A pallet lifting station has a top frame. This beam ties two posts together across the pallet's lane and carries the ends of three lengthwise beams.

Positions are from the beam's middle:
- Posts 120 square, with axes at ±725. Each has a plate on top, 120 wide, that reaches inward to 545. The beam lies on these plates.
- Lengthwise beams, 120 square, butt against its inner side at −595, +220 and +595. Their tops and undersides must be level with its own.
- The frame measures 1,570 over the posts. Nothing may stand out beyond that, including the 4 mm plates that close the beam's ends.
- Load: up to 4.2 kN downward at ±595, and 0.9 kN m of twist from the beam at +595. Together they bend this beam with 0.55 kN m at most.
- Indoor, dusty plant; the inside must stay closed to dust.
- 120 a year.

The lengthwise beams fix the outside: a 120 square section puts all tops and undersides level, and its sides line up with the posts for welding. Square tube in S235 is sawn to 1,562, so that two 4 mm end plates bring it to 1,570.

The wall is 3. The section modulus is then about 52 cm³, and 0.55 kN m gives 11 MPa. The bending is small because the loads enter only 130 from the post axes.

The end plates close the tube, so the air that welding heats needs a way out. One 6 mm hole in the underside, 300 from one end, lets it escape. There it lies clear of the post plate, which ends 236 from that end, and faces down, away from settling dust. Left open, it would still let airborne dust in, and the inside must stay closed. So once the frame is welded and painted, the hole is shut with a push-in polyethylene plug, made for a 6 mm hole in a 3 mm wall.

Sawing and one jig-drilled hole are the only work before welding.

CAD program (OpenSCAD, mm):

```openscad
// Cross beam.
//
// It lies along z, with y up. z = 0 is its sawn end at -781 from the middle, so the middle is at z = 781.

$fn = 96;

eps = 0.01;
VENT_D = 6;  // lets the air out of a tube that is welded shut; takes a push-in plug after painting
TUBE = 120;
WALL = 3;
CAP_T = 4;
HALF = TUBE / 2;
POST_X = 725;
OUTER_X = POST_X + HALF;
CROSS_BEAM_L = 2 * (OUTER_X - CAP_T);
BEAM_VENT = [0, -HALF, 300];

module rounded_square(size, r) {
    offset(r = r)
        square(size - 2 * r, center = true);
}

difference() {
    linear_extrude(height = CROSS_BEAM_L)
        difference() {
            rounded_square(TUBE, 2 * WALL);
            rounded_square(TUBE - 2 * WALL, WALL);
        }
    translate(BEAM_VENT)
        rotate([-90, 0, 0])
            translate([0, 0, -eps])
                cylinder(d = VENT_D, h = WALL + 2 * eps);
}
```
